We need the piece that joins motor rotor and encoder ring to the lower end of the table's spindle. Torque peaks at 30 N m, and there are 40 to make each year.

Measure from the spindle's end face, positive away from the table. The spindle end is Ø83.98 outside and Ø58 inside, with six M5 threads and, midway between two of them, one Ø4 pin, all on Ø71. A Ø54 slip ring hangs through the middle and must pass freely.

The rotor is a magnet ring: bore 92, outside 120, from −6 to 22 mm, with six M4 through-holes on Ø104; its screws come from the table's side. The encoder ring has bore 95, outside 115, thickness 10, and sits at 46 mm with six M3 screws on Ø105. Between the two, a fixed plate leaves a 122 mm hole.

The magnets pull hard toward the stator, so the rotor has to go in and come out under control. Both rings must run true.

Both rings run true if their seats are turned in one piece, so rotor land, flange and encoder seat share one C45 hub. It registers on the spindle by a 4 mm deep recess.

The rotor slides on a 91.98 mm land and is drawn against a 114 mm flange at 22 mm. That flange runs on to 46 mm, where the encoder ring seats on 94.98 mm. Being 24 mm thick, it has room for M4 threads from one side and M3 from the other, and it passes the plate's hole with 4 mm all round.

A 6 mm web with a 58 mm bore lets the slip ring through. Beyond it the hub is bored to 82 mm, which leaves the screws within reach of a key.

At 35.5 mm radius 30 N m is 845 N; six M5 screws grip with about 4 kN by friction, so the pin only sets the angle. Three M5 jacking threads in the web let the rotor down against the magnets' pull and lift it out again. Their screws hold it only along the axis, and the recess guides just the last 4 mm. So foil must fill the 0.5 mm air gap to the stator until hub and stator are both screwed fast, and again before either is loosened, or the magnets snap sideways onto the stator.

CAD program (build123d, mm):

```python
"""Azimuth hub. Carries rotor and encoder ring; z = 0 lies on the spindle's end, and Z points away from the table."""

import math
from functools import cache
from build123d import *

PITCH = {3: 0.5, 4: 0.7, 5: 0.8, 6: 1, 8: 1.25, 10: 1.5, 12: 1.75, 16: 2}  # ISO 261 coarse
THREAD_DEPTH = {3: 8, 4: 11, 5: 14, 6: 14, 8: 16, 10: 24, 12: 21, 16: 30}
CLEARANCE = {3: 3.4, 4: 4.5, 5: 5.5, 6: 6.6, 10: 11}  # ISO 273 medium
COUNTERBORE = {3: 6.5, 5: 10, 6: 11}
DRILL_POINT = 118
EDGE, LEAD_IN = 0.5, 1  # chamfers
FIT = 0.02  # a pilot's clearance, taken off the shaft
PIN_D = 4
CLOCKING_PLAY = 0.1  # a spigot centres each hub, plate and the table, and the pins only clock it
CLOCKING_D = PIN_D + CLOCKING_PLAY
HUB_RECESS = 4
HUB_WEB = 6
RING_BORE = 95
RING_T = 10
RING_PCD = 105
RING_FLANGE_D = 114
HEAD_H = 16
BRACKET_T = 6
PLATE_T = 8
RING_RISE = PLATE_T + BRACKET_T + (HEAD_H - RING_T) / 2
SPINDLE_BORE, SPINDLE_END_D, SPINDLE_END, AZ_HUB_PCD, AZ_HUB_BORE = 58, 84, -40, 71, 82
AZ_MOTOR = dict(outside=160, gap=120, bore=92, length=40, stack=28, stator_pcd=150, rotor_pcd=104, screw=4)
AZ_MOTOR_AT = -28
AZ_PLATE_GAP = 1
AZ_ROTOR_AT = AZ_MOTOR_AT - (AZ_MOTOR["length"] - AZ_MOTOR["stack"]) / 2
AZ_PLATE_AT = AZ_MOTOR_AT - AZ_MOTOR["length"] - AZ_PLATE_GAP
DOWN = (Align.CENTER, Align.CENTER, Align.MAX)
FLIP = Rot(180, 0, 0)


def polar(radius, angle):
    return radius * math.cos(math.radians(angle)), radius * math.sin(math.radians(angle))


def bolt_circle(pcd, count, z=0, start=0, under=False):
    """Places on a pitch circle, looking up from a face at z, or down from it."""
    return [Pos(*polar(pcd / 2, start + 360 * k / count), z) * (FLIP if under else Pos()) for k in range(count)]


def half_section(*points):
    """The half section of a turned piece, from its corners: (diameter, z) or (diameter, z, chamfer)."""
    with BuildSketch(Plane.XZ) as section:
        with BuildLine():
            Polyline(*[(p[0] / 2, p[1]) for p in points], close=True)
        make_face()
        for d, z, size in (p for p in points if len(p) == 3):
            chamfer(section.vertices().sort_by_distance((d / 2, z, 0))[0], size)
    return section.sketch


def plain_holes(places, d, depth):
    with Locations(*places):
        Cylinder(d / 2, depth, align=DOWN, mode=Mode.SUBTRACT)


def blind_holes(places, d, depth, drill, drilled):
    """A tapped or reamed hole, and the drilled hole that runs on under it to the drill's point."""
    point = drill / 2 / math.tan(math.radians(DRILL_POINT / 2))
    with Locations(*places):
        add(hole_form((0, 0), (d, 0), (d, -depth), (drill, -depth), (drill, -drilled), (0, -drilled - point)), mode=Mode.SUBTRACT)


@cache
def hole_form(*points):
    with BuildPart() as form:
        revolve(half_section(*points), Axis.Z)
    return form.part


def tapped_holes(places, d, pitch=None, depth=None):
    pitch, depth = pitch or PITCH[d], depth or THREAD_DEPTH[d]
    blind_holes(places, d, depth, d - pitch, depth + 3 * pitch)


def screw_holes(places, d, depth, sink=0):
    """Clearance holes; with sink, counterbored so deep."""
    plain_holes(places, CLEARANCE[d], depth)
    if sink:
        plain_holes(places, COUNTERBORE[d], sink)


def jacking_threads(pcd, d):
    """Three screws in them lower a rotor onto its shaft, and lift it off."""
    plain_holes(bolt_circle(pcd, 3, HUB_WEB, 30), d, HUB_WEB)


rotor, ring = SPINDLE_END - AZ_ROTOR_AT + AZ_MOTOR["stack"], SPINDLE_END - AZ_PLATE_AT + RING_RISE
land, seat, top = AZ_MOTOR["bore"] - FIT, RING_BORE - FIT, ring + RING_T - 1
with BuildPart() as hub:
    revolve(half_section((SPINDLE_BORE, 0, EDGE), (SPINDLE_END_D, 0), (SPINDLE_END_D, -HUB_RECESS, EDGE), (land, -HUB_RECESS, LEAD_IN), (land, rotor), (RING_FLANGE_D, rotor, EDGE), (RING_FLANGE_D, ring, EDGE),
                         (seat, ring), (seat, top, LEAD_IN), (AZ_HUB_BORE, top, EDGE), (AZ_HUB_BORE, HUB_WEB), (SPINDLE_BORE, HUB_WEB)), Axis.Z)
    screw_holes(bolt_circle(AZ_HUB_PCD, 6, HUB_WEB), 5, HUB_WEB)
    plain_holes(bolt_circle(AZ_HUB_PCD, 1, HUB_WEB, 90), CLOCKING_D, HUB_WEB)
    jacking_threads(AZ_HUB_PCD, 5)
    tapped_holes(bolt_circle(AZ_MOTOR["rotor_pcd"], 6, rotor, under=True), AZ_MOTOR["screw"])
    tapped_holes(bolt_circle(RING_PCD, 6, ring, 30), 3)

result = hub.part
```
